This is the inner half of the middle bone of a robot's little finger. Datum: the hinge pin's axis, with z along the bone and y to the back of the finger.

The previous bone ends in a fork with a 7.1 mm slot, 13.8 mm wide outside. Its cheeks are rounded to 4.8 mm about the pin, with square corners on the back, and the slot's floor is 5.1 mm behind it. Towards the palm this floor slopes away from the joint at 20°. The pin is 3 mm and is fixed in the fork. The joint goes from straight to 85° and must stop itself at both ends.

Two 0.8 mm cords cross the joint: the opening one at y = 3.8, the closing one at y = -2.9 when straight. The outer half of the bone joins at z = 10 with a 12.45 × 12.15 mm oval face and a 45° cone 1.2 mm high, which starts 0.9 mm inside the face's edge. There the cords go on in 2 mm bores at y = 3.6 and -2.3.

At stall a cord pulls 54 N. Twenty a year.

The joint end is a tongue 6.6 mm wide, which leaves 0.25 mm a side in the fork. It turns on a redrilled 3.2 mm hole. The pin's pressure at stall is small: 54 / (3 × 4.4) = 4 MPa, counting only the tongue beside the cord groove.

That groove is 2.2 mm wide. On the back it runs round a hub of 3.4 mm radius, so the opening cord keeps its 3.8 mm lever. On the palm side the closing cord passes a flat and lifts off as the joint bends, which lengthens its lever.

The stops are part of the shape. Square corners on the back lie against the fork when the finger is straight, and sloping faces on the palm side at 85°, each with a gap of 0.3 mm. So the joint stops about 3° past straight and 4° past 85°. Chamfers of 0.7 mm lead the tongue into the slot.

It is filament-printed in ABS, standing on the flat joint face with the tongue up. A conical socket there, with 0.1 mm for glue, centres the outer half.

CAD program (build123d, mm):

```python
"""Little medial root."""

from collections import namedtuple
from functools import cache
from math import cos, pi, radians, sin, tan
from build123d import *

GAP = 0.3  # between printed faces that move past each other
SIDE_PLAY = 0.25  # each side of a tongue
GLUE = 0.1  # bond line in a socket
PIN_SNUG = 3.1
PIN_FREE = 3.2
PIN_HEAD = 4.2  # both ends of a pin are melted over into countersinks
CORD = 0.8
CORD_BORE = 2
GROOVE = 2.2
FULL = 2.3  # exponent of the oval sections
Hinge = namedtuple("Hinge", "width depth tongue nose arm pull angle facet")
Digit = namedtuple("Digit", "lengths hinges closed")
LITTLE = Digit((29, 20, 22.5), (Hinge(15, 15, 7, 5.4, 4.3, 3.2, 85, 12), Hinge(13.8, 13.4, 6.6, 4.8, 3.8, 2.9, 85, 20), Hinge(12.6, 12.4, 6, 4.4, 3.4, 2.8, 80, 20)), 0)
THUMB = Digit((33, 30), (Hinge(21, 20, 10, 7, 5.6, 3.7, 75, 20), Hinge(20, 18.6, 10, 6.5, 5.4, 3.6, 80, 20)), 0.2)
NECK = 0.9  # a link is so much slimmer than the fork that holds it
GROOVE_FLOORS = {1: 0.45, -1: 0.7}  # behind the pin, as a share of the nose, for the opening and the closing cord
TIP_SHARE = 0.52  # of the last link
SPIGOT_LAND, SPIGOT_HEIGHT = 0.9, 1.2  # locates glued segments
COVER_SINK, COVER_SHARE = 1, 0.74  # a finger cover's seat under the link's back; how far along the link it reaches


def cord_level(hinge, side):
    return hinge.arm if side > 0 else -hinge.pull


def cord_mouths(hinge, side):
    """How far from the pin a cord leaves the tongue, and the fork."""
    reach, slope = hinge.nose + GAP, radians(hinge.facet)
    return GROOVE_FLOORS[side] * hinge.nose, reach + (side < 0) * (reach * tan(slope / 2) + hinge.pull) * tan(slope)


def block(x0, x1, y0, y1, z0, z1):
    return Solid.make_box(x1 - x0, y1 - y0, z1 - z0, Plane((x0, y0, z0)))


def rod(start, end, diameter):
    run = Vector(end) - Vector(start)
    return Solid.make_cylinder(diameter / 2, run.length, Plane(origin=start, z_dir=run))


def prism(plane, corners, length, radius=0):
    with BuildPart() as part:
        with BuildSketch(plane) as sketch:
            Polygon(*corners, align=None)
            if radius:
                fillet(sketch.vertices(), radius)
        extrude(amount=length)
    return part.part


def plan(corners, y0, y1, radius=0):
    """An outline in x and z, from y0 to y1."""
    return prism(Plane.XZ.offset(-y1), corners, y1 - y0, radius)


def profile(corners, x0, x1):
    """An outline in y and z, from x0 to x1."""
    return prism(Plane.YZ.offset(x0), corners, x1 - x0)


def turned(corners):
    """An outline in radius and z, revolved about z."""
    with BuildPart() as part:
        with BuildSketch(Plane.XZ):
            Polygon(*corners, align=None)
        revolve(axis=Axis.Z)
    return part.part


def oval(z, x0, x1, y0, y1, inset=0, full=FULL):
    """A section between an ellipse and a rounded rectangle."""
    a, b, points = (x1 - x0) / 2 - inset, (y1 - y0) / 2 - inset, []
    for k in range(20):
        c, s = cos(radians(18 * k + 81)), sin(radians(18 * k + 81))
        reach = (abs(c) ** full + abs(s) ** full) ** (-1 / full)
        points.append(((x0 + x1) / 2 + a * reach * c, (y0 + y1) / 2 + b * reach * s, z))
    return Wire([Edge.make_spline(points, periodic=True, parameters=list(range(21)))])


@cache
def skin(rows, inset=0):
    return Solid.make_loft([oval(*row, inset) for row in rows])


def nose_waste(radius, palm_slope, back_slope, x0, x1, back=11):
    """What is cut away round a nose. A slope of 90 leaves a square corner, 0 a full round."""
    p, b, far = radians(palm_slope), radians(back_slope), 16
    palm, top = (-radius * cos(p), radius * sin(p)), (radius * cos(b), radius * sin(b))
    run = (11.5 + palm[0]) / sin(p)
    palm_end, top_end = (palm[0] - run * sin(p), palm[1] - run * cos(p)), (top[0] + back * sin(b), top[1] - back * cos(b))
    middle = (b + pi - p) / 2
    with BuildPart() as part:
        with BuildSketch(Plane.YZ.offset(x0)):
            with BuildLine():
                ThreePointArc(top, (radius * cos(middle), radius * sin(middle)), palm)
                Polyline(palm, palm_end, (-far, palm_end[1]), (-far, far), (far, far), (far, top_end[1]), top_end, top)
            make_face()
        extrude(amount=x1 - x0)
    return part.part


def seat(hinge, x0, x1):
    """Room for the other link's nose: square on the back, where it stops the opening, and sloping on the palm side, where it stops the closing."""
    reach, slope, far = hinge.nose + GAP, radians(hinge.facet), 14
    knee = reach * tan(slope / 2)
    return profile([(far, -reach), (knee, -reach), (-far, -reach - (far + knee) * tan(slope)), (-far, far), (far, far)], x0, x1)


def cord_groove(hinge, roof):
    """The opening cord wraps a hub round the pin. The closing cord passes a flat on the hub, and lifts off it over a round lip as the joint closes; both travel alike within 0.5."""
    hub, flat, lip = hinge.arm - CORD / 2, CORD / 2 - hinge.pull, -CORD / 2 - hinge.pull
    back, floor = -cord_mouths(hinge, 1)[0], -cord_mouths(hinge, -1)[0]
    with BuildPart() as part:
        with BuildSketch(Plane.YZ):
            Polygon((-14, back), (roof, back), (roof, 10), (-14, 10), align=None)
            Circle(hub, mode=Mode.SUBTRACT)
            Rectangle(2 * hub, 10, align=(Align.CENTER, Align.MAX), mode=Mode.SUBTRACT)
            with BuildLine():
                Polyline((lip - 1, floor), (-14, floor), (-14, 10), (flat, 10), (flat, -1), (lip + CORD_BORE, floor - 1), (lip, floor - 1))
                RadiusArc((lip, floor - 1), (lip - 1, floor), -1)
            make_face()
        extrude(amount=GROOVE / 2, both=True)
    return part.part


def lead_ins(x0, x1, nose, size):
    """Chamfers on both sides of a nose."""
    return [plan([(x + side * 0.2, nose - size - 0.2), (x + side * 0.2, nose + 0.2), (x - side * (size + 0.2), nose + 0.2)], -14, 14) for x, side in ((x0, -1), (x1, 1))]


def fork_cuts(hinge):
    half, end = hinge.tongue / 2 + SIDE_PLAY, pin_length(hinge) / 2
    outline = [(PIN_SNUG / 2, end - (PIN_HEAD - PIN_SNUG) / 2), (PIN_HEAD / 2, end), (PIN_HEAD / 2, 12), (0, 12)]
    bore = turned([*outline, *[(r, -z) for r, z in reversed(outline)]])
    return [nose_waste(hinge.nose, 90 + hinge.facet - hinge.angle, 90, -12, 12), seat(hinge, -half, half), Rot(0, 90, 0) * bore]


def tongue_cuts(hinge, span=12, covered=False):
    """covered: a knuckle under a finger cover, round on its back and with an open groove."""
    half, slope = hinge.tongue / 2, 90 + hinge.facet - hinge.angle
    waste = nose_waste(hinge.nose, slope, 0, -half - 1, half + 1, hinge.nose + GAP) if covered else nose_waste(hinge.nose, slope, 90, -half - 1, half + 1)
    groove = cord_groove(hinge, 14 if covered else hinge.arm + CORD_BORE / 2 + 0.1)
    return [seat(hinge, half, span), seat(hinge, -span, -half), waste & block(-half, half, -20, 20, -20, 20), *lead_ins(-half, half, hinge.nose, 0.7), groove, rod((-half - 1, 0, 0), (half + 1, 0, 0), PIN_FREE)]


def reverse(cuts):
    """The same cuts for the near end of a link."""
    return [cut.mirror(Plane.XY) for cut in cuts]


def row(z, width, depth):
    return (z, -width / 2, width / 2, -depth / 2, depth / 2)


def tip_diameter(digit):
    return digit.hinges[-1].depth - 0.5


def seam_of(digit, k):
    """Where link k is glued: z, and the section there."""
    length = digit.lengths[k]
    if k == len(digit.lengths) - 1:
        return length * (1 - TIP_SHARE), tip_diameter(digit), tip_diameter(digit)
    near, far, neck = digit.hinges[k], digit.hinges[k + 1], NECK if k else 0
    return length / 2, (near.width - neck + far.width) / 2 - 0.3, (near.depth - neck + far.depth) / 2 - 0.3


def cover_seat(digit):
    return digit.hinges[0].depth / 2 - COVER_SINK


def cover_outline(digit, play=0):
    knuckle_hinge, end = digit.hinges[0], digit.lengths[0] * COVER_SHARE + play
    half = knuckle_hinge.width / 2 - 0.5 + play
    with BuildSketch(Plane.XZ.offset(-cover_seat(digit))) as sketch:
        with BuildLine():
            Polyline((half, end - 14), (half, -knuckle_hinge.nose - play), (-half, -knuckle_hinge.nose - play), (-half, end - 14))
            EllipticalCenterArc((0, end - 14), half, 14, start_angle=0, arc_size=180)
        make_face()
    return sketch.sketch


@cache
def whole_link(digit, k):
    """A link between two pins: the first has a fork at both ends, the second a tongue and a fork."""
    near, far, length, neck = digit.hinges[k], digit.hinges[k + 1], digit.lengths[k], NECK if k else 0
    start, end = -near.nose - 0.5, length + far.nose + 0.5
    with BuildPart() as part:
        add(skin((row(start, near.width - neck, near.depth - neck), row(length * 0.15, near.width - neck, near.depth - neck), row(*seam_of(digit, k)), row(length * 0.85, far.width, far.depth), row(end, far.width - 0.4, far.depth - 0.6))))
        for cut in reverse(tongue_cuts(near) if k else fork_cuts(near)):
            add(cut, mode=Mode.SUBTRACT)
        for cut in fork_cuts(far):
            add(Pos(0, 0, length) * cut, mode=Mode.SUBTRACT)
        if k == 0 and digit is not THUMB:
            extrude(cover_outline(digit, GLUE), amount=-5, mode=Mode.SUBTRACT)
    return part.part


def link_bore(digit, k, side):
    """From where to where a cord's bore runs in link k. The closing cord rides on the palm side of its bore."""
    level = lambda hinge: cord_level(hinge, side) + (side < 0) * (CORD_BORE - CORD) / 2
    near, last = digit.hinges[k], k == len(digit.lengths) - 1
    start = (0, level(near), cord_mouths(near, side)[0] - 0.3)
    if last:
        return start, (0, side * (near.arm - 1.2), seam_of(digit, k)[0])
    return start, (0, level(digit.hinges[k + 1]), digit.lengths[k])


def spigot(digit, k, play=0):
    """A 45 degree cone on the far segment of a link, which prints without support."""
    z, width, depth = seam_of(digit, k)
    back = min(depth / 2, cover_seat(digit)) if k == 0 and digit is not THUMB else depth / 2
    section, full = (-width / 2, width / 2, -depth / 2, back), 2 if k == len(digit.lengths) - 1 else FULL
    return Solid.make_loft([oval(z - SPIGOT_HEIGHT - play, *section, SPIGOT_LAND + SPIGOT_HEIGHT, full), oval(z, *section, SPIGOT_LAND - play, full)], ruled=True)


def pin_length(hinge):
    return 2 * int(hinge.width / 2)


digit = LITTLE
k = 1
far = False

z = seam_of(digit, k)[0]
with BuildPart() as part:
    add(whole_link(digit, k))
    split(bisect_by=Plane.XY.offset(z), keep=Keep.TOP if far else Keep.BOTTOM)
    add(spigot(digit, k, 0 if far else GLUE), mode=Mode.ADD if far else Mode.SUBTRACT)
    for side in (-1, 1):
        add(rod(*link_bore(digit, k, side), CORD_BORE), mode=Mode.SUBTRACT)

result = part.part
```
